- Carries three wafer chucks from loading to two grinding wheels, in steps of 120°. One per machine, 120 machines a year.
- Datum: table axis; z = 0 on the top of the slewing bearing's inner ring.
- Inner ring: 644 mm outside, twelve M12 threads on 598 mm, the first at 15°. The fixed outer ring is 716 mm across, its top at z = −10.
- Chuck housings: 169.95 mm pilots on a 200 mm radius. Each hangs on a flange whose underside is at z = 53, sealed by a 4 mm O-ring, on three M12 x 1.25 and three M8 screws on 276 mm.
- Drive shaft below: 119.95 mm spigot 4 mm high, three M10 on 150 mm.
- Fixed water collar: 736 to 740 mm across, top at z = 20. Slurry must not pass it.
- Three upright dividers between the chucks, two M5 each.
- Fixed baffles outside a radius of 388 mm.
- Load: 450 N down at each wheel, within 265 mm of the axis; 135 N m of drive torque, 390 N m at peaks.

Grinding asks for a stiff, quiet plate, so I cast it in grey iron. It is sand cast as a dish, stress relieved, turned, and bored for the chucks. Nickel plating protects it from the slurry.

The plate is 50 mm thick and about 140 kg. The wheels press within 265 mm of the axis and the bearing's screws stand at 299 mm, so the load never overhangs its support. The top lies 3 mm under the chuck flanges, which squeezes the 4 mm O-ring by a quarter.

A 644.1 mm register, 5 mm deep, centres the table on the inner ring, and a 120 mm recess centres the shaft. The twelve M12 heads are sunk 14 mm. Their holes run through from the wet side, so each screw has an O-ring under its head.

At 770 mm across, the table clears the baffles by 3 mm. A groove from 724 to 748 mm fits over the collar with 4 mm outside it, 6 mm inside and 5 mm above. The outer skirt hangs 10 mm below the plate, so water would have to climb the collar to reach the bearing. An M12 thread in the centre takes an eye bolt.

CAD program (FreeCAD, mm):

```python
"""Index table. Here z = 0 is its top face, 50 mm above the brief's datum."""

import math
import FreeCAD as App
import Part
from FreeCAD import Vector

SLIP = 0.05  # play of a pilot
LEAD = 1.5  # lead-ins
CLEAR = {3: 3.4, 4: 4.5, 5: 5.5, 6: 6.6, 8: 9, 10: 11, 12: 13.5, 16: 17.5}  # clearance holes
SPOT = {3: 6.5, 4: 8, 5: 10, 6: 11, 8: 15, 10: 18, 12: 20}  # counterbores
COARSE = {3: 0.5, 4: 0.7, 5: 0.8, 6: 1, 8: 1.25, 10: 1.5, 12: 1.75, 16: 2, 20: 2.5}
DRILL_POINT = 118
CHUCK_R = 200
STATIONS = (-90, 30, 150)  # load, rough, fine
RING_RACE = 644
RING_H = 56
RING_PCD = (690, 598)  # outer ring, inner ring
RING_BOLTS = 12
RING_FIRST = 15  # angle of the first bolt
REGISTER = 5  # height of the spigots that centre the two rings
RING_Z = 754
TABLE_D = 770
TABLE_Z = (RING_Z + RING_H, 860)
TABLE_CHAMFER = 3
TABLE_SKIRT = 10
TABLE_RECESS = 5
TABLE_SINK = 14
LABYRINTH = (724, 748)  # inner and outer diameter
LABYRINTH_ROOF = 25
CENTRE_D = 120
CENTRE_PCD = 150
DIVIDER_SCREWS = (120, 340)
DIVIDER_FOOT = (14, 26)  # line of its screws, width
TILT_FOOT = (12, 1.25)  # thread in the table of a differential screw, whose other thread is M16 x 1.5 in the chuck's flange: a turn lifts 0.25, and 1.5 degrees tilt the wafer by a micron
CHUCK_BORE = 170  # in the table
TILT_PCD = 276  # outside the chuck
TILT_ANGLES = (65, 55)  # of the first tilt screw, and of the pull screw beside it
UP = Vector(0, 0, 1)
DOWN = Vector(0, 0, -1)


def length(limits):
    return abs(limits[1] - limits[0])


def polar(radius, angle, centre=(0, 0)):
    return (centre[0] + radius * math.cos(math.radians(angle)), centre[1] + radius * math.sin(math.radians(angle)))


def circle(pcd, count, z, start=0, centre=(0, 0)):
    """Points on a bolt circle."""
    return [Vector(*polar(pcd / 2, start + 360 * k / count, centre), z) for k in range(count)]


def placed(tool, places, along=DOWN):
    """Copies of a tool, with its z axis turned along the given direction."""
    turn = App.Rotation(UP, along)
    return [tool.transformed(App.Placement(p, turn).toMatrix()) for p in places]


def point_length(d):
    return d / 2 / math.tan(math.radians(DRILL_POINT / 2))


def core_size(size, pitch=None):
    return round(size - (pitch or COARSE[size]), 1)


def tap_drill_depth(size, depth, pitch=None):
    return depth + 3 * (pitch or COARSE[size])


def tap(size, depth, places, along=DOWN, pitch=None):
    """A blind thread, drilled three pitches deeper."""
    core, deep = core_size(size, pitch), tap_drill_depth(size, depth, pitch)
    tool = turned((0, 0), (size, 0), (size, depth), (core, depth), (core, deep), (0, deep + point_length(core)))
    return placed(tool, places, along)


def counterbore(size, sink, depth, places, along=DOWN):
    clear, spot = CLEAR[size], SPOT[size]
    tool = turned((0, 0), (spot, 0), (spot, sink), (clear, sink), (clear, depth), (0, depth))
    return placed(tool, places, along)


def turned(*profile):
    """A closed profile of (diameter, z), revolved about z."""
    points = [Vector(d / 2, 0, z) for d, z in profile]
    section = Part.Face(Part.makePolygon(points + points[:1]))
    return section.revolve(Vector(0, 0, 0), UP, 360)


def ring_bolts(k, z):
    """Of the table bearing's outer (0) or inner (1) ring."""
    return circle(RING_PCD[k], RING_BOLTS, z, RING_FIRST)


def table_profile():
    """The skirt hangs over the water case's collar as a labyrinth; the register inside it fits the bearing's inner ring, and the recess centres the shaft."""
    t, (inner, outer), register = length(TABLE_Z), LABYRINTH, RING_RACE + 2 * SLIP
    return [(0, 0), (TABLE_D - 2 * TABLE_CHAMFER, 0), (TABLE_D, -TABLE_CHAMFER), (TABLE_D, -t - TABLE_SKIRT), (outer, -t - TABLE_SKIRT), (outer, -LABYRINTH_ROOF), (inner, -LABYRINTH_ROOF),
            (inner, -t - REGISTER), (register + 2 * LEAD, -t - REGISTER), (register, LEAD - t - REGISTER), (register, -t), (CENTRE_D, -t), (CENTRE_D, TABLE_RECESS - t), (0, TABLE_RECESS - t)]


def table_threads():
    t = length(TABLE_Z)
    return [(10, 23, circle(CENTRE_PCD, 3, -t, 90), UP),
            (TILT_FOOT[0], 18, [p for angle in STATIONS for p in tilt_screws(0, 0, angle, polar(CHUCK_R, angle))], DOWN, TILT_FOOT[1]),
            (8, 20, [p for angle in STATIONS for p in tilt_screws(1, 0, angle, polar(CHUCK_R, angle))], DOWN),
            (5, 12, [App.Rotation(UP, angle + 60).multVec(Vector(r, DIVIDER_FOOT[0], 0)) for angle in STATIONS for r in DIVIDER_SCREWS], DOWN),
            (12, 22, [Vector(0, 0, 0)], DOWN)]  # for an eye bolt


def tilt_screws(k, z, turn=0, centre=(0, 0)):
    """The three tilt screws (0) of a chuck, or its pull screws (1)."""
    return circle(TILT_PCD, 3, z, turn + TILT_ANGLES[k], centre)


t = length(TABLE_Z)
table = turned(*table_profile())
tools = counterbore(12, TABLE_SINK, t, ring_bolts(1, 0))
tools += [Part.makeCylinder(CHUCK_BORE / 2, t, Vector(*polar(CHUCK_R, angle), -t)) for angle in STATIONS]
for thread in table_threads():
    tools += tap(*thread)

result = table.cut(tools)
Part.show(result)
```
